A small steel work platform has a 5 mm deck plate that needs support between its two brackets. The brackets are upright plates with inner faces 1,404 mm apart, at least 230 mm deep below the deck. Supports run from one to the other at a pitch of 315 mm, directly under the deck. Any one of them may have to carry 300 kg at mid-span without a springy feel underfoot. Eighteen a year go into indoor machines.

Treated as a simple beam, one joist under 3 kN at the middle sees 3,000 × 1,404 / 4 = 1.05 kN m. A 60 × 60 × 4 mm hollow section in S235 takes this at 73 MPa and sags about 1.9 mm, roughly one part in 740, so the deck feels firm. A 40 × 40 × 2.5 mm tube would reach 256 MPa and yield.

A closed tube also resists twisting when someone steps beside it, and its flat top gives the deck a seat for short welds.

It is sawn square to 1,404 mm, with a tolerance of −0.5 to −2 mm, so it drops between the brackets. Each end is welded down both sides and along the underside; its top lies against the deck. No holes or end plates are needed, and all three joists are alike.

The part in build123d (millimetres):

```python
"""Joist."""

from build123d import *

TUBE_60 = (60, 60, 4)
BRACKETS_X = (4990, 6400)
section = TUBE_60
length = BRACKETS_X[1] - BRACKETS_X[0] - 6
mitres = (0, 0)

w, h, wall = section
with BuildPart() as piece:
    with BuildSketch(Plane.XY.offset(-w * any(mitres))):
        RectangleRounded(w, h, 2 * wall)
        RectangleRounded(w - 2 * wall, h - 2 * wall, wall, mode=Mode.SUBTRACT)
    extrude(amount=length + 2 * w * any(mitres))
    if any(mitres):
        split(bisect_by=Plane(Pos(0, 0, 0) * Rot(0, -mitres[0], 0)), keep=Keep.TOP)
        split(bisect_by=Plane(Pos(0, 0, length) * Rot(0, -mitres[1], 0)), keep=Keep.BOTTOM)

result = piece.part
```
